Please design the fixed front rail of a board holder. It supports a circuit board's front edge and is the datum for placing parts, so the board must come back to the same spot in depth and sideways, and must not lift.

Datum: x from the middle, z from the axes of two 12 mm rods that run front to back at x = ±130, y from the rear face of a tray just ahead. The rail is clamped on the rods. The tray blocks it from the front and a sliding rear rail from behind; both ends are free to reach.

The board's underside is at z = 21.5 and its front edge near y = 8. Boards are up to 280 long; strips go down to 15 deep, of which the rear rail's ledge takes 3. Springs press the board forwards with up to 16 N. Parts pass above z = 29, and the deck is at z = -41. 200 a year.

A straight bar with a step along its top does the job: 322 x 12 mm, milled from aluminium 6061 and anodised against the rubbing of board edges.

The step is a 5 mm ledge at z = 21.5 with a lip in front of it up to z = 24. The lip leans over the board at 76 degrees, so 16 N of spring force also presses the edge down with 16 / tan 76° = 4 N, friction aside. It's cut with an angled cutter. The bar ends at y = 13, which leaves room for the rear ledge under a 15 mm strip.

The rods pass through 12.1 mm bores. Only the ends can be reached, so an M6 set screw runs in from each one and bears on the rod, 25 mm inside. The first 12 mm is opened to 6.6 mm.

Sideways, the board meets a screw in the ledge. One M2.5 thread at x = -155 leaves 313 mm of rail for long boards, and another at x = -96 suits short ones.

The part in CadQuery (millimetres):

```python
"""Board rail. Fixed on the rods; its lip is the board's datum in y, and the stop screw on its ledge the datum in x.
Here y = 0 is the middle of the bar's thickness, 7 mm behind the tray's rear face."""

import math
import cadquery as cq

METRIC = {2: (0.4, 2.4, 4.4, 3.8, 1.5), 2.5: (0.45, 2.9, 5.2, 4.5, 2), 3: (0.5, 3.4, 6.5, 5.5, 2.5), 4: (0.7, 4.5, 8, 7, 3),
          5: (0.8, 5.5, 10, 8.5, 4), 6: (1, 6.6, 11, 10, 5), 8: (1.25, 9, 14.5, 13, 6), 12: (1.75, 13, 20, 18, 10)}
ROD_X = 130
ROD_D = 12
CLAMP_RAIL_HALF = 161
CLAMP_RAIL_T = 12
CLAMP_RAIL_BOTTOM, LEDGE_Z, CLAMP_RAIL_TOP = -14, 21.5, 24  # from the rods' axes
LEDGE = 5
LIP_ANGLE = 76
LIP = (CLAMP_RAIL_TOP - LEDGE_Z) / math.tan(math.radians(LIP_ANGLE))
BOARD_STOPS = [(x, (CLAMP_RAIL_T - LEDGE) / 2) for x in (-96, -155)]  # the stop screw goes into the second hole for long boards


def tapped(body, plane, points, m, depth):
    """Blind threads, the tap drill going three pitches deeper."""
    pitch = METRIC[m][0]
    return body.copyWorkplane(plane).pushPoints(points).cboreHole(m - pitch, m, depth, depth + 3 * pitch)


half = CLAMP_RAIL_T / 2
rail = (
    cq.Workplane("YZ", origin=(-CLAMP_RAIL_HALF, 0, 0))
    .polyline([
        (-half, CLAMP_RAIL_BOTTOM),
        (half, CLAMP_RAIL_BOTTOM),
        (half, LEDGE_Z),
        (half - LEDGE - LIP, LEDGE_Z),
        (half - LEDGE, CLAMP_RAIL_TOP),
        (-half, CLAMP_RAIL_TOP),
    ])
    .close()
    .extrude(2 * CLAMP_RAIL_HALF)
)

# rod holes, with a 0.5 mm lead-in at the back
rail = (
    rail.faces(">Y").workplane(origin=(0, 0, 0))
    .pushPoints([(-ROD_X, 0), (ROD_X, 0)])
    .cskHole(ROD_D + 0.1, ROD_D + 0.1 + 2 * 0.5, 90)
)

# holes from the ends to the rods, wider for the first 12 mm
for end in ("<X", ">X"):
    rail = (
        rail.faces(end).workplane(origin=(0, 0, 0))
        .cboreHole(6, METRIC[6][1], 12, CLAMP_RAIL_HALF - ROD_X)
    )

rail = tapped(rail, cq.Workplane("XY", origin=(0, 0, LEDGE_Z)), BOARD_STOPS, 2.5, 7)

result = rail
```
